In our benchtop water bath the mains units sit just ahead of the hot tank. Design the plate that carries them, screens them from leaks and cools the solid-state relay, which loses 14 W (12 A × 1.2 V).

x is from the centreline, z from the base's underside, in mm.
- Supports: four 8 mm spacers with M4 screws, x=±131, z=125 and 275.
- Units, 0.6 kg together, on M4 screws from the front: terminal block x=65, z=123/157; safety relay x=43, z=178/226; solid-state relay x=92, z=173.5/230.5; supply x=−90, z=170.5/233.5; speed controller x=−15, z=166/238.
- Console end plates, inner faces x=±139, slide past when the console comes off.
- Tank underside z=117, deck underside z=317. Wires cross beneath, up to z=100.
- Tank lagging lies 4 mm behind the plate.

The plate must be earthed. Build rate: 300 a year.

One plate has to be shield, mounting and heat sink, so I choose 3 mm aluminium 5052-H32, laser-cut flat and anodised.

It measures 276 × 195 mm. Counting only the front face, less the 0.012 m² that the units cover, at about 10 W/m²K, the mean rise is 14 / (10 × (0.276 × 0.195 − 0.012)) = 33 K, before any heat from the tank. At this thickness heat spreads about √(138 × 0.003 / 10) = 0.2 m, so much of the plate takes part.

The width leaves 1 mm to each console end plate. The lower edge, at z = 110, is 7 mm below the tank's underside, so a leak down the tank's front stays behind the plate, and the wires still pass beneath.

The ten unit holes are 5.4 mm, for self-clinching M4 nuts pressed in from behind. The nuts stand 2 mm proud, half the gap to the lagging, and let each unit be changed from the front. A 4 mm hole takes the earth stud; its seat is masked, because the anodic layer insulates.

The part in OpenSCAD (millimetres):

```openscad
// Bulkhead, drawn lying flat: y is the height above the base's underside (the brief's z),
// and the front face, which carries the units, is at z = 0 and looks toward +z.

$fn = 96;

T = 1;
PLATE = 3;
// holes for an M4 screw and for its self-clinching nut
CLEAR = 4.5;
CLINCH = 5.4;
WIDTH = 280;
POST_X = 131;
POST_HEIGHTS = [125, 275];
POSTS = [for (x = [-POST_X, POST_X], z = POST_HEIGHTS) [x, z]];
BULKHEAD_HEIGHTS = [110, 305];
BULKHEAD_EARTH = [-20, 135];
UNITS = [  // centre, width
    [[65, 140], 22],   // Terminal block
    [[43, 202], 36],   // Safety relay
    [[92, 202], 45],   // Solid-state relay
    [[-90, 202], 51],  // Power supply
    [[-15, 202], 60],  // Speed pack
];
UNIT_SCREWS = [for (unit = UNITS, side = [-1, 1]) unit[0] + [0, side * (unit[1] / 2 + 6)]];

eps = 0.01;

// Round holes through the plate.
module bore(points, d) {
    for (p = points)
        translate([p[0], p[1], -PLATE - eps])
            cylinder(d = d, h = PLATE + 2 * eps);
}

module rounded_rectangle(size, r) {
    offset(r = r)
        square([size[0] - 2 * r, size[1] - 2 * r], center = true);
}

// parts the electrics from the tank, and is the heat sink of the solid-state relay
module bulkhead() {
    low = BULKHEAD_HEIGHTS[0];
    high = BULKHEAD_HEIGHTS[1];
    difference() {
        translate([0, (low + high) / 2, -PLATE])
            linear_extrude(height = PLATE)
                rounded_rectangle([WIDTH - 4 * T, high - low], 3);
        bore(POSTS, CLEAR);
        bore(UNIT_SCREWS, CLINCH);
        bore([BULKHEAD_EARTH], 4);
    }
}

bulkhead();
```
